In a dry scroll vacuum pump, this strip closes the gap between the tip of the orbiting spiral wall and the floor opposite. What it must suit:
- A groove 1.6 mm wide and 2.45 mm deep in an aluminium wall. Its centre line is fourteen tangent quarter circles, radius 7.5 to 40 mm in steps of 2.5, centred in turn on the corners of a 2.5 mm square about the scroll's axis.
- A foam strip under it, 1.5 mm thick, to be squeezed to 1.1 mm; the seal is bonded to it.
- A gap of 0.15 mm from wall tip to floor.
- Dry sliding on hard anodised aluminium at 0.67 m/s, in vacuum, from 5 to about 70 °C.
- Renewed yearly by hand; 5,000 a year for new pumps.

Dry sliding in vacuum calls for filled PTFE; its back is etched, since plain PTFE does not take adhesive. The strip is cut flat to its spiral from sheet, so it lies in the groove without being forced into shape.

The thickness follows from the stack: 2.45 + 0.15 - 1.1 = 1.5 mm. At 1.45 mm wide it has 0.15 mm of play in the groove, so the foam can lift it as it wears.

The groove's centre line is 522 mm long. Filled PTFE grows about 0.08 mm per metre and kelvin more than aluminium, so 50 K adds about 2.1 mm. The strip therefore ends 3 mm short at the outer end. A strip of full length would jam against the groove's ends when warm. Both ends are round, like the groove's.

CAD program (CadQuery, mm):

```python
"""Orbiting tip seal."""

import math
import cadquery as cq


def polar(radius, angle):
    return radius * math.cos(math.radians(angle)), radius * math.sin(math.radians(angle))


SPIRAL_PITCH = 10
FIRST_R = 5
QUARTERS = 15
ORBIT_TURN = 180
ORBIT_GROOVE = (1, QUARTERS)
SEAL_W, SEAL_PLAY, SEAL_T, SEAL_SHORT = 1.6, 0.15, 1.5, 3


def spiral_arcs(span, turn):
    """The involute of a square, as tangent quarter circles: centre, radius, start angle, sweep."""
    step, (first, last) = SPIRAL_PITCH / 4, span
    return [(polar(step / math.sqrt(2), turn + 135 + 90 * k), FIRST_R + step * k, turn + 90 * k, 90 * min(1, last - k))
            for k in range(first, math.ceil(last))]


def shifted(point, distance, angle):
    """The point moved by a distance in the direction of an angle."""
    dx, dy = polar(distance, angle)
    return point[0] + dx, point[1] + dy


def spiral_band(span, turn, width):
    """A band of even width with round ends along the spiral."""
    arcs = spiral_arcs(span, turn)
    first_centre, first_radius, first_angle, _ = arcs[0]
    last_centre, last_radius, last_start, last_sweep = arcs[-1]
    last_angle = last_start + last_sweep

    band = cq.Workplane("XY").moveTo(*shifted(first_centre, first_radius + width / 2, first_angle))
    for centre, radius, start, sweep_by in arcs:
        outer = radius + width / 2
        band = band.threePointArc(shifted(centre, outer, start + sweep_by / 2),
                                  shifted(centre, outer, start + sweep_by))

    # round outer end
    tip = shifted(shifted(last_centre, last_radius, last_angle), width / 2, last_angle + 90)
    band = band.threePointArc(tip, shifted(last_centre, last_radius - width / 2, last_angle))

    for centre, radius, start, sweep_by in reversed(arcs):
        inner = radius - width / 2
        band = band.threePointArc(shifted(centre, inner, start + sweep_by / 2),
                                  shifted(centre, inner, start))

    # round inner end
    tip = shifted(shifted(first_centre, first_radius, first_angle), width / 2, first_angle - 90)
    band = band.threePointArc(tip, shifted(first_centre, first_radius + width / 2, first_angle))
    return band.close()


groove = ORBIT_GROOVE
turn = ORBIT_TURN
width = SEAL_W - SEAL_PLAY
thickness = SEAL_T

last_quarter = spiral_arcs(groove, turn)[-1][1] * math.pi / 2
result = spiral_band((groove[0], groove[1] - SEAL_SHORT / last_quarter), turn, width).extrude(thickness)
```
